- In a toy's two-button switch, this piece brings plus to either of two spring blades when it is pressed down.
- Datum: the centre of a round boss, 4.4 mm across, on a flat nylon base; heights from the base.
- The blades' contact places are at (−6.5, −5) and (6.5, 5) mm. At rest the blades' undersides are 1.6 mm up. They must travel 0.8 mm before touching; the button allows them 1.3.
- A 2 mm nylon peg stands at (−4.9, 4.6). Its end is melted over the piece to a head 3.4 mm across, which holds it down.
- Button guides, 1.7 mm thick, pass at (±6.5, ±8.5).
- The minus strip sits on top of the boss, 2.5 mm up, and must never be touched.
- A wire 0.8 mm thick comes from the −x side.
- 0.6 A, briefly 2.2 A. Yearly need 50,000.

Both contact places lie on one line through the boss, so the rail is a straight bar, 4 mm wide, that opens into a ring round it. The ring's hole is 4.5 mm, and with the peg it fixes the rail's place and angle.

It is stamped from brass C260, 0.3 mm thick. At each end a point is embossed in the same die, 0.5 mm high with a flat top of 1.6 mm. Its top stands 0.8 mm above the base, which leaves exactly the 0.8 gap under a resting blade. The blade touches 0.5 mm before the button stops, so contact is sure even with some wear. A small raised point also presses harder than a flat strip would.

The peg's pad and a 2 mm wide solder tag reach out to (−8.5, 4.6), a corner that neither blade crosses. The bar's rounded ends stay 0.65 mm clear of the button guides.

CAD program (build123d, mm):

```python
"""Plus rail. It lies round the boss that carries the minus strip. A blade meets its point 0.5 before the button stops, and then twists."""

from build123d import *

RUN = 0.1
BUTTON_X = (4, 17)
PEG = 2
BLADE_Y = 5
RAIL_T, RAIL_DIMPLE, RAIL_PEG, RAIL_TAG = 0.3, 0.5, (-4.9, 4.6), (-8.5, 4.6)
BRIDGE_BOSS_D = 4.4
POINT_D = 1.6


def dimple(plane, length, width, height):
    """A pressed rib or pip with walls at 45 degrees, rising from the plane to a flat top of that size."""
    with BuildPart() as form:
        for grow, z in ((2 * height, 0), (0, height)):
            with BuildSketch(plane.offset(z)):
                SlotOverall(length + grow, width + grow) if length > width else Circle((width + grow) / 2)
        loft(ruled=True)
    return form.part


BLADE_SIDES = (-1, 1)
SWITCH_X = sum(BUTTON_X) / 2  # the boss, which is the origin here, stands midway between the buttons
POINTS = [(x - SWITCH_X, side * BLADE_Y) for x, side in zip(BUTTON_X, BLADE_SIDES)]
dimpled = True

with BuildPart() as rail:
    with BuildSketch():
        SlotCenterPoint((0, 0), POINTS[1], 4)
        SlotCenterPoint(Vector(RAIL_PEG) / 2, RAIL_PEG, 3.2)
        SlotCenterPoint((Vector(RAIL_PEG) + Vector(RAIL_TAG)) / 2, RAIL_TAG, 2)
        Circle(BRIDGE_BOSS_D / 2 + 1.5)
        Circle((BRIDGE_BOSS_D + RUN) / 2, mode=Mode.SUBTRACT)
        with Locations(RAIL_PEG):
            Circle(PEG)
            Circle((PEG + RUN) / 2, mode=Mode.SUBTRACT)
    extrude(amount=RAIL_T)
    for at in POINTS if dimpled else ():
        add(dimple(Plane((*at, RAIL_T)), POINT_D, POINT_D, RAIL_DIMPLE))
        add(dimple(Plane((*at, 0)), POINT_D, POINT_D, RAIL_DIMPLE - 0.05), mode=Mode.SUBTRACT)

result = rail.part
```
